Design the upright plate that holds a dispensing cart's chain drive; 200 a year. Positions are (x from the cart's centre line, height above the floor), in mm.

- **Base:** the plate's back lies on a 32 mm square tube, heights 144 to 176, straight from x −5 to 237. A second tube's face is 64 behind that plane, x −282 to 69.
- **Pumps, in front:** 12 mm shafts at (−168.25, 248) and (193.75, 248). M6 bolts sit at (−25.75, ±22) and (28.25, 0) from each shaft. Pumps adjust 4 up or down and lift out with their sprockets on.
- **Motor, in front:** 10 kg, 325 long; M8 at (38 ±46, 261 ±53); 16 mm shaft at (38, 223).
- **Idlers, M10:** (−38, 231), and (114, 213 to 231) adjustable. Chain pull 340 N.
- **M6 points:** guard (−87, 296), (−215, 195), (243, 262), and from above at x 13, height 360, 18 behind the back; cover (−56, 331), (76, 331); earth (−59, 264).

Everything that must stay in line with the chain goes on one sheet: 4 mm S235, laser-cut, folded, drilled for two press nuts and welded to the base tubes.

The motor is the main load. Its 98 N acts about 160 mm out, so 16 N·m, or 150 N on each pair of bolts 106 mm apart. Folded edges stiffen the sheet against it. The left edge runs back 68 mm from the front face and so reaches the second tube for welding. The right and bottom edges fold back 42 mm and the crown 32 mm. The crown's top, at 360 mm, takes a press nut for the guard.

Pump bolts pass through 6.6 mm slots with 4 mm of travel each way. The shaft slots are 19 mm wide and open at the top, so a pump lifts straight out. The adjustable idler has a 10.5 mm slot that starts at 213 mm and runs on to 321 mm. The lower right corner is notched from x 230 to clear the tube's bend. Small reliefs part the crown's fold from the sloping edges. Five 8 mm holes are spare.

CAD program (CadQuery, mm):

```python
"""Drive plate. The pumps bear on z = 0; the edges fold back round the chain.

x and y are the brief's x and height. In the constants' names, Y is depth in the cart and Z is height.
"""

import math

import cadquery as cq

TUBE = 32
BASE_TOP = 176
LEG_X = 337
BOW_Y = 293
REAR_BOW_L = 342
LAP_X = LEG_X - REAR_BOW_L
SEAM = 0.5  # by which the bottom flange stops short of the left bend
TANK_X = 181
TANK_Y = 172
PUMP_Z = 248
FLANGE_T = 21
MODULE = 1.5
GEAR_TEETH = 17
POCKET_L = 32
GEAR_X = MODULE * GEAR_TEETH / 2
PUMP_MOUNTS = [(-13, -22), (-13, 22), (41, 0)]
PLATE_Y, PLATE_T = TANK_Y + POCKET_L / 2 + FLANGE_T, 4
PLATE_LEFT, PLATE_NOTCH, PLATE_RIGHT = -239, 230, 258
PLATE_BOTTOM, PLATE_SHOULDER, PLATE_TOP, PLATE_PEAK = 148, 300, 352, 358
CROWN_LEFT, CROWN_RIGHT, CROWN_FOLD, EDGE_FOLD = -70, 122, 32, 42
SPARE_HOLES = [(-194, 293), (-143, 293), (-59, 297), (166, 293), (217, 293)]
SLOT_Z, SHAFT_SLOT_W = (213, 321), 19
PUMP_FLOAT = 4  # up and down in slots: each pump is bolted where its fittings bring it under the hanging tank
CLIP_SCREWS, EARTH_AT = [(-56, 331), (76, 331)], (-59, 264)
STANDOFFS = [(-87, 296), (-215, 195), (243, 262)]  # for the chain guard
GUARD_SCREW = (13, PLATE_Y + 22)
MOTOR_X = 38
MOTOR_Z = 261
MOTOR_BOLTS = [(x, y) for x in (-46, 46) for y in (-53, 53)]
OUTPUT_DROP = 38
OUTPUT_D = 16
IDLERS = [(-38, 231), (114, 215.5)]
PUMP_SHAFTS = [(side * TANK_X + GEAR_X, PUMP_Z) for side in (-1, 1)]
OUTPUT = (MOTOR_X, MOTOR_Z - OUTPUT_DROP)
CLEAR = {4: 4.5, 5: 5.5, 6: 6.6, 8: 9, 10: 10.5, 12: 13}  # clearance holes
CLINCH = {4: (5.4, 7.9, 2), 6: (8.7, 11, 4)}  # self-clinching nuts: hole, body, height
UP = (0, 0, 1)
DOWN = (0, 0, -1)


def fold(a, b, height, t, up=UP, ears=(0, 0)):
    """A square fold, inside radius t, on the edge a-b of a sheet that lies to its left, seen from the side it folds toward. Ears lengthen the flange beyond a and b."""
    a, b = cq.Vector(*a, 0), cq.Vector(*b, 0)
    length = (b - a).Length
    across = cq.Workplane(cq.Plane(origin=b, xDir=(b - a).cross(cq.Vector(*up)), normal=a - b))
    s = math.sqrt(0.5)
    bend = (
        across.moveTo(0, 0)
        .threePointArc((2 * t * s, 2 * t * (1 - s)), (2 * t, 2 * t))
        .lineTo(2 * t, 3 * t)
        .lineTo(t, 3 * t)
        .lineTo(t, 2 * t)
        .threePointArc((t * s, t * (2 - s)), (0, t))
        .close()
        .extrude(length)
    )
    flange = (
        across.workplane(offset=-ears[1])
        .moveTo(1.5 * t, (height + 2.5 * t) / 2)
        .rect(t, height - 2.5 * t)
        .extrude(length + sum(ears))
    )
    return bend.union(flange)


left_foot, right_foot = (PLATE_LEFT, PLATE_BOTTOM), (PLATE_RIGHT, BASE_TOP)
left, right = (PLATE_LEFT, PLATE_SHOULDER), (PLATE_RIGHT, PLATE_SHOULDER)
crown = (CROWN_LEFT, PLATE_TOP), (CROWN_RIGHT, PLATE_TOP)
reliefs = [(CROWN_RIGHT + PLATE_T, PLATE_PEAK), (CROWN_RIGHT + PLATE_T, PLATE_TOP), (CROWN_LEFT - PLATE_T, PLATE_TOP), (CROWN_LEFT - PLATE_T, PLATE_PEAK)]

plate = (
    cq.Workplane("XY")
    .polyline([left_foot, (PLATE_NOTCH, PLATE_BOTTOM), (PLATE_NOTCH, BASE_TOP), right_foot, right, *reliefs, left])
    .close()
    .extrude(-PLATE_T)
)
for d, places in (
    (OUTPUT_D + 4, [OUTPUT]),
    (CLEAR[10], IDLERS[:1]),
    (8, SPARE_HOLES),
    (CLINCH[6][0], [EARTH_AT]),
    (CLEAR[6], CLIP_SCREWS + STANDOFFS),
    (CLEAR[8], [(MOTOR_X + x, MOTOR_Z + y) for x, y in MOTOR_BOLTS]),
):
    plate = plate.pushPoints(places).circle(d / 2).cutBlind(-PLATE_T)

plate = (
    plate.pushPoints([(side * TANK_X + x, PUMP_Z + y) for side in (-1, 1) for x, y in PUMP_MOUNTS])
    .slot2D(2 * PUMP_FLOAT + CLEAR[6], CLEAR[6], 90)
    .cutBlind(-PLATE_T)
    # open upward: a pump lifts out with its sprocket on
    .pushPoints([(x, PLATE_PEAK) for x, _ in PUMP_SHAFTS])
    .slot2D(2 * (PLATE_PEAK - PUMP_Z + PUMP_FLOAT) + SHAFT_SLOT_W, SHAFT_SLOT_W, 90)
    .cutBlind(-PLATE_T)
    .pushPoints([(IDLERS[1][0], sum(SLOT_Z) / 2)])
    .slot2D(SLOT_Z[1] - SLOT_Z[0] + CLEAR[10], CLEAR[10], 90)
    .cutBlind(-PLATE_T)
)

guard_hole = (
    cq.Workplane("XZ", origin=(GUARD_SCREW[0], PLATE_TOP, PLATE_Y - GUARD_SCREW[1]))
    .circle(CLINCH[6][0] / 2)
    .extrude(-2 * PLATE_T)
)

result = (
    plate.union(fold(left_foot, left, BOW_Y - TUBE / 2 - PLATE_Y, PLATE_T, DOWN))
    .union(fold(*crown, CROWN_FOLD, PLATE_T, DOWN))
    .union(fold(right, right_foot, EDGE_FOLD, PLATE_T, DOWN))
    .union(fold((LAP_X - PLATE_T, PLATE_BOTTOM), (PLATE_LEFT + PLATE_T, PLATE_BOTTOM), EDGE_FOLD, PLATE_T, DOWN, ears=(0, PLATE_T - SEAM)))
    .cut(guard_hole)
)
```
